Two locker doors close side by side over a cargo floor, and their lower edges need something to shut against. It stands on the 2 mm steel floor between two jambs 692 mm apart. Shut, the doors' folded rims end 7 mm in front of the plane of the jambs' inner faces. A self-adhesive foam seal, 656 × 12 mm and 10 mm thick, goes in between, with its middle 7 mm above the floor. Parcels are dragged out over this spot, so keep it low: under 25 mm. Someone may push a door shut with 150 N near its foot. One per robot, 60 a year, coated with the cabinet.

What the seal needs is a straight upright face in the plane of the jambs' inner faces, so that the 10 mm foam is squeezed by 3 mm in its 7 mm gap. A small angle does that: 1.5 mm DC01, cut by laser and bent once.

The upright leg is 16 mm high. The seal covers 1 to 13 mm above the floor, so all of it but the lowest 2 mm, which lie over the round of the bend, sticks to the leg, and parcels have little to climb. Left as the laser cuts it, the leg's top edge, which stands bare above the seal, would score parcels and cut fingers, so both its corners are ground off by 0.3 mm along the whole length before coating. The foot is 18 mm deep and points into the cabinet, where it can be welded to the floor.

If 150 N spread over 100 mm of the leg act at its very top, the bend sees 150 × 14.5 / 37.5 = 58 MPa, which mild sheet takes without a set.

At 660 mm it carries the whole seal and stays 16 mm short of each jamb.

The part in CadQuery (millimetres):

```python
"""Door stop."""

import cadquery as cq

RAIL_T = 1.5
LATCH_RAIL = 330
EDGE_BREAK = 0.3  # ground onto the leg's top edge before coating

BEND_R = 2 * RAIL_T  # outer radius; the inner radius is one thickness

result = (
    cq.Workplane("YZ")
    .moveTo(0, 16)
    .lineTo(0, BEND_R)
    .tangentArcPoint((BEND_R, 0), relative=False)
    .lineTo(18, 0)
    .lineTo(18, RAIL_T)
    .lineTo(BEND_R, RAIL_T)
    .tangentArcPoint((RAIL_T, BEND_R), relative=False)
    .lineTo(RAIL_T, 16)
    .close()
    .extrude(LATCH_RAIL, both=True)
    .faces(">Z")
    .edges("|X")
    .chamfer(EDGE_BREAK)
)
```
